Design the cloth over a powered glove's four knuckles, which carries the finger actuators' brackets.

Datum: the middle finger's air inlet on the back of the hand; x to the thumb, y along the finger. The index inlet is at (21.5, -9.3), turned 3° to the thumb. The ring inlet is 19 mm beyond the middle one, 7.5 mm back, rolled 14° and fanned 6°. The little one is 19 mm beyond that, 4.5 mm back, rolled 8° and fanned 4° more.

- Hand panel's edge: 36 mm ahead of the inlets (middle finger: 27 mm).
- Stud pairs, 3 mm, 11.6 mm apart: 43 and 64.5 mm ahead of each inlet; little finger 43 only.
- Finger strips, 22 mm wide, start 3.6 mm past a 16° bend at 74.1 mm. The little one, 18.5 mm wide, starts 4.3 mm past a 4° bend at 53.3 mm.

Each finger pulls up to 13 N. Knuckles bend 70°. 30,000 a year.

Knuckles that bend 70° lengthen the back of the hand and also spread it, so the cloth has to give both ways: four-way stretch neoprene, 2 mm thick.

It is one piece over all four fingers. Separate pieces would put seams between the fingers, where they rub. The arch of the hand is taken up by two straight bends, one before the ring finger and one before the little finger. The panel can therefore still be die-cut flat.

Fourteen closed 3 mm holes take the seven brackets' studs. Each finger ends in a short root, cut to its strip's width just past the knuckle bend, so the seam falls clear of the studs.

Between fingers the cut ends in a web 3.4 mm wide with 1.5 mm corners, nearly a half round. A sharp slit would tear from its end as the fingers pull apart.

The part in CadQuery (millimetres):

```python
"""Knuckle panel. The datum, the middle finger's air inlet, is at x = 1, y = 0."""

import math
import cadquery as cq

BAND_HEIGHT = 11.5
STUD_D, STUD_PITCH = 3, 11.6
CLOTH_T = 2
ROOT_W = 22
LINK_L = 19.2
KNUCKLE_ROUND = 4
ARCH_ROUND = 12
ROOT_SEAM, LITTLE_ROOT_W, WEB_BOTTOM, WEB_GAP, WEB_ROUND = 6, 18.5, 8.4, 3.4, 1.5
SIDE_SEAM = 36
BRACKET_PITCH, INLET_PITCH = 21.5, 19
FINGER_CURL, SHORT_CURL, KNUCKLE_CURL = 16, 12, 4
RING_ARCH, LITTLE_ARCH = (14, 6, 7.5), (8, 4, 4.5)  # roll, fan, set-back
X_AXIS, Y_AXIS, Z_AXIS = (1, 0, 0), (0, 1, 0), (0, 0, 1)


def pos(x, y, z):
    return cq.Location(cq.Vector(x, y, z))


def rot(axis, angle):
    return cq.Location(cq.Vector(0, 0, 0), cq.Vector(*axis), angle)


def beside(neighbour, roll, fan, back):
    half = pos(-INLET_PITCH / 2, 0, 0) * rot(Z_AXIS, fan / 2)
    return neighbour * pos(0, -back, 0) * half * rot(Y_AXIS, -roll) * half


MIDDLE = pos(1, 0, 0)
INDEX = pos(22.5, -9.3, 0) * rot(Z_AXIS, -3)
RING = beside(MIDDLE, *RING_ARCH)
LITTLE = beside(RING, *LITTLE_ARCH)


def at(place, x, y, z):
    return cq.Vector(*(place * pos(x, y, z)).toTuple()[0])


def way(place, x, y, z):
    return at(place, x, y, z) - at(place, 0, 0, 0)


def span(curl):
    """The cloth from one bracket to the next, which is shorter on the inside of a bend."""
    return LINK_L if curl >= SHORT_CURL else BRACKET_PITCH - BAND_HEIGHT * math.radians(curl)


def half_link(curl):
    """From a bracket to the cloth's fold line before the next one."""
    return pos(0, span(curl) / 2, 0) * rot(X_AXIS, -curl / 2)


def link(curl):
    return half_link(curl) * rot(X_AXIS, -curl / 2) * pos(0, span(curl) / 2, 0)


def chain(curls, root):
    """The brackets' places on the cloth, from the resting curl of each section."""
    stations = [root]
    for curl in curls:
        stations.append(stations[-1] * link(curl))
    return stations


class Digit:
    def __init__(self, root, curls):
        self.stations, self.curls = chain(curls, root), curls


LONG_CURLS = [0] * 3 + [FINGER_CURL] * 4
LITTLE_CURLS = [0, 0, KNUCKLE_CURL] + [FINGER_CURL] * 3
DIGITS = {
    "index": Digit(INDEX, LONG_CURLS),
    "middle": Digit(MIDDLE, LONG_CURLS),
    "ring": Digit(RING, LONG_CURLS),
    "little": Digit(LITTLE, LITTLE_CURLS),
}
FINGERS = ("index", "middle", "ring", "little")


class Fold:
    def __init__(self, parent, line, angle, radius, allowance):
        self.parent, self.line, self.angle = parent, line, angle
        self.radius, self.allowance = radius, allowance


def outline(corners):
    """A polygon; a corner's third number rounds it."""
    points = [c[:2] for c in corners]
    sketch = cq.Sketch().polygon(points + points[:1])
    for x, y, radius in (c for c in corners if len(c) == 3):
        sketch = sketch.reset().vertices(cq.selectors.NearestToPointSelector((x, y, 0))).fillet(radius)
    return sketch.reset()


class Cloth:
    """A flat pattern, outer face at z = 0, and the round folds in which it lies. Facet k follows fold k."""

    def __init__(self, thickness=CLOTH_T):
        self.thickness, self.facets, self.folds = thickness, [pos(0, 0, 0)], [None]
        self.corners, self.holes = [], []

    def fold(self, parent, onto, radius, near=(0, 0, 0)):
        """Folds the facet's flap at near over until it lies in the plane of onto, and returns the new facet."""
        plane = self.facets[parent].inverse * onto
        normal = way(plane, 0, 0, 1)
        lean = math.hypot(normal.x, normal.y)
        turn = math.atan2(lean, normal.z)
        start = normal.dot(at(plane, 0, 0, 0)) / lean - (radius + self.thickness) * math.tan(turn / 2)
        line = rot(Z_AXIS, math.degrees(math.atan2(normal.y, normal.x))) * pos(start, 0, 0)
        line = line * pos(0, at((self.facets[parent] * line).inverse, *near).y, 0)
        self.folds.append(Fold(parent, line, math.degrees(turn), radius, turn * (radius + self.thickness / 2)))
        self.facets.append(self.through(self.folds[-1], 1))
        return len(self.facets) - 1

    def through(self, fold, part):
        centre = -fold.radius - self.thickness
        roll = pos(0, 0, centre) * rot(Y_AXIS, fold.angle * part) * pos(-fold.allowance * part, 0, -centre)
        return self.facets[fold.parent] * fold.line * roll * fold.line.inverse

    def flat(self, facet, place, x, y):
        point = at(self.facets[facet].inverse * place, x, y, 0)
        return point.x, point.y

    def punch(self, facet, station):
        self.holes += [self.flat(facet, station, x, 0) for x in (-STUD_PITCH / 2, STUD_PITCH / 2)]

    def solid(self):
        reach = 400

        def beyond(line):
            return cq.Face.makePlane(2 * reach, 2 * reach).moved(line * pos(reach, 0, 0))

        pattern = outline(self.corners).push(self.holes).circle(STUD_D / 2, mode="s")
        left = {0: pattern.reset().faces().val()}
        cloth = cq.Workplane()
        for k, facet in enumerate(self.facets):
            face = left[k]
            for child, fold in enumerate(self.folds):
                if fold and fold.parent == k:
                    middle = cq.Vertex.makeVertex(*at(fold.line, 0, 0, 0).toTuple())
                    flap = min(face.intersect(beyond(fold.line)).Faces(), key=lambda f: f.distance(middle))
                    cloth = cloth.union(cq.Solid.makeLoft([self.rib(flap, fold, n / 8) for n in range(9)]))
                    left[child] = flap.intersect(beyond(fold.line * pos(fold.allowance, 0, 0))).Faces()[0]
                    face = face.cut(flap).Faces()[0]
            cloth = cloth.union(cq.Solid.extrudeLinear(face.moved(facet), way(facet, 0, 0, -self.thickness)))
        return cloth

    def rib(self, face, fold, part):
        line = fold.line * pos(fold.allowance * part, 0, 0)
        cut = face.intersect(cq.Edge.makeLine(at(line, 0, -400, 0), at(line, 0, 400, 0)))
        ys = [at(line.inverse, *v.toTuple()).y for v in cut.Vertices()]
        corners = [(0, min(ys), 0), (0, max(ys), 0), (0, max(ys), -self.thickness), (0, min(ys), -self.thickness)]
        return cq.Wire.makePolygon([at(self.through(fold, part) * line, *c) for c in corners], close=True)


def seen(frame, place, x, y):
    return at(frame.inverse * place, x, y, 0).toTuple()[:2]


HALF_W = ROOT_W / 2


def arched_cloth():
    """A layer of the back of the hand with its two creases, and the facet under each finger."""
    c = Cloth()
    ring = c.fold(0, RING, ARCH_ROUND)
    return c, {"index": 0, "middle": 0, "ring": ring, "little": c.fold(ring, LITTLE, ARCH_ROUND)}


def back_seam(c, facets):
    """Where this panel meets the hand panel's edge, from the index to the little finger."""
    return [
        c.flat(facets[name], DIGITS[name].stations[0], x, SIDE_SEAM)
        for name, x in (("index", HALF_W), ("index", -HALF_W), ("ring", 0), ("little", 0), ("little", -HALF_W))
    ]


def root_bracket(name):
    """A finger's strip begins just behind the first bracket past its knuckle."""
    return 1 + next(k for k, curl in enumerate(DIGITS[name].curls) if curl)


def root_half(name):
    return LITTLE_ROOT_W / 2 if name == "little" else HALF_W


def web_corners(left, right):
    """The bottom of the web between two fingers, on each one's edge: just short of the knuckle that stands further back."""
    knuckles = {name: DIGITS[name].stations[root_bracket(name) - 1] for name in (left, right)}
    corners = []
    for name, other in ((right, left), (left, right)):
        y = min(WEB_BOTTOM, seen(knuckles[name], knuckles[other], HALF_W if other == left else -HALF_W, WEB_BOTTOM)[1])
        apart = -seen(knuckles[other], knuckles[name], 0, y)[0]
        corners.append((name, knuckles[name], (apart - math.copysign(WEB_GAP, apart)) / 2, y))
    return corners


def knuckle_cloth():
    """One piece over all four knuckles, with the round webs and the roots of the fingers."""
    c, facets = arched_cloth()
    c.corners = back_seam(c, facets)[::-1]
    for name, after in zip(FINGERS, [*FINGERS[1:], None]):
        *held, root = DIGITS[name].stations[2:root_bracket(name) + 1]
        for station in held:
            c.punch(facets[name], station)
        stub = c.fold(facets[name], root, KNUCKLE_ROUND, near=root.toTuple()[0])
        c.corners += [c.flat(stub, root, side * root_half(name), -ROOT_SEAM) for side in (1, -1)]
        if after:
            c.corners += [(*c.flat(facets[finger], *spot), WEB_ROUND) for finger, *spot in web_corners(after, name)]
    return c


result = knuckle_cloth().solid()
```
